A panel is needed for the far side of a pump housing, to keep fingers from the moving crosshead. Datum: the head's base plate; x rearward, y outward, z up.

- It lies against the edges of a bulkhead (x 64-76) and a pump plate (x 248-259), both at y 82.5. They have M3 threads, 4.5 deep, at x 70 and 253.5, z 19 and 58.
- The base plate's top is at z 10 and the lid's underside at z 69. Both end at y 84, and the side should be flush with them.
- Two earth wires leave the housing forward past x 64, at z 39. They pass through a notch in the bulkhead's edge (z 29-41) and run on outside y 84.
- 230 V wires to a heater run inside, at y 61. The base plate has an earth screw, and the bulkhead is screwed down on it. Base plate, bulkhead and pump plate are anodised aluminium.
- The nearest parts inside are screw heads on the bulkhead (x 76-81), which reach y 76.3, and a tie rod along the whole span, which reaches y 73.
- It must bear a 50 N push in the middle.
- 200 a year, for a machine that is wiped with alcohol.

Flush with the plate's edge leaves just 1.5 mm of thickness, and the panel spans 172 mm between its supports. Steel is the stiffer choice there, so it is 1.52 mm DC01, laser cut, tumbled and powder coated.

A 50 N push in the middle bends it about 1.5 mm, at 96 MPa. The tie rod behind the middle is more than 9 mm away, and the screw heads, close to the bulkhead where the panel hardly bends, 6 mm.

It measures 195 by 58.4 mm, 0.3 mm short of both base plate and lid, so paint and cutting scatter don't make it bind. The corners are rounded by 1 mm.

Four 3.4 mm holes take the M3 screws. An 8 mm slot, open at the front edge and 14 mm long, lets the earth wires out. The panel can be taken off without undoing them.

230 V wires run behind the panel, and plain screws wouldn't surely earth it, as their heads would sit on paint. So the two front screws get serrated washers that bite through the paint. These are 0.4 mm thick, which leaves an M3 x 5 screw about 3 mm of thread in the bulkhead.

The bulkhead's designer is asked to keep its two threads at x 70 and its foot free of anodising, and the base plate's designer to do the same where the bulkhead stands, at x 64-76, or the path ends there. Once fitted, and before 230 V is connected, the panel must measure under 0.1 ohm to the base plate's earth screw.

The model, in build123d:

```python
"""Housing side. Closes the far side of the pump"""

from build123d import *

SHEET = 1.52
HEAVY_SHEET = 3.04
CLEAR = {3: 3.4, 4: 4.5, 5: 5.5, 6: 6.6, 8: 9.0}  # ISO 273, medium


def grid(us, vs):
    return [(u, v) for u in us for v in vs]


def around(centres, pattern):
    return [(a + u, b + v) for a, b in centres for u, v in pattern]


HEAD_Y = 84
PLATE_T = 10
HOUSING_TOP = 72
BLOCK_EARTH = (30, 39)
BULKHEAD_X, PUMP_PLATE_X, INSIDE_Y, INSIDE_TOP = (64, 76), (248, 259), HEAD_Y - SHEET, HOUSING_TOP - HEAVY_SHEET
SIDE_SCREWS = grid((70, 253.5), (19, 58))
WAYS = {"+X": (1, 0, 0), "-X": (-1, 0, 0), "+Y": (0, 1, 0), "-Y": (0, -1, 0), "+Z": (0, 0, 1), "-Z": (0, 0, -1)}
UP = (Align.CENTER, Align.CENTER, Align.MIN)
CUT = Mode.SUBTRACT


def point(axis, level, at):
    """A point at a level along an axis; at gives the other two coordinates in the order x, y, z."""
    k = "XYZ".index(axis)
    return (*at[:k], level, *at[k:])


def spots(way, level, pattern):
    """Places on the face that looks that way, each with its z pointing out of the face."""
    return [Plane(point(way[1], level, at), z_dir=WAYS[way]).location for at in pattern]


def pull(sketch, axis, span, mode=Mode.ADD):
    """Extrudes a sketch along an axis from one level to another."""
    plane = {"X": Plane.YZ.offset(span[0]), "Y": Plane.XZ.offset(-span[0]), "Z": Plane.XY.offset(span[0])}[axis]
    extrude(plane * sketch, amount=span[1] - span[0], dir=WAYS["+" + axis], mode=mode)


def block(x, y, z, r=0, along="Z", at=((0, 0),), mode=Mode.ADD):
    """A block between three pairs of levels; r rounds the edges that run along one axis."""
    u, v = [span for span, name in zip((x, y, z), "XYZ") if name != along]
    with BuildSketch() as outline:
        with Locations(*around(at, [(sum(u) / 2, sum(v) / 2)])):
            RectangleRounded(u[1] - u[0], v[1] - v[0], r) if r else Rectangle(u[1] - u[0], v[1] - v[0])
    pull(outline.sketch, along, (x, y, z)["XYZ".index(along)], mode)


def boss(axis, span, d, at=((0, 0),), mode=Mode.ADD):
    with Locations(*spots("+" + axis, span[0], at)):
        Cylinder(d / 2, span[1] - span[0], align=UP, mode=mode)


def hole(axis, span, d, at=((0, 0),)):
    boss(axis, span, d, at, CUT)


def slot(axis, span, length, width, at=((0, 0),), angle=0, mode=CUT):
    with BuildSketch() as outline:
        with Locations(*at):
            SlotOverall(length, width, rotation=angle)
    pull(outline.sketch, axis, span, mode)


span = (INSIDE_Y, HEAD_Y)
with BuildPart() as side:
    block((BULKHEAD_X[0], PUMP_PLATE_X[1]), span, (PLATE_T + 0.3, INSIDE_TOP - 0.3), 1, "Y")
    slot("Y", span, 28, 8, [(BULKHEAD_X[0], BLOCK_EARTH[1])])
    hole("Y", span, CLEAR[3], SIDE_SCREWS)  # serrated washers under the two front heads earth the panel

result = side.part
```
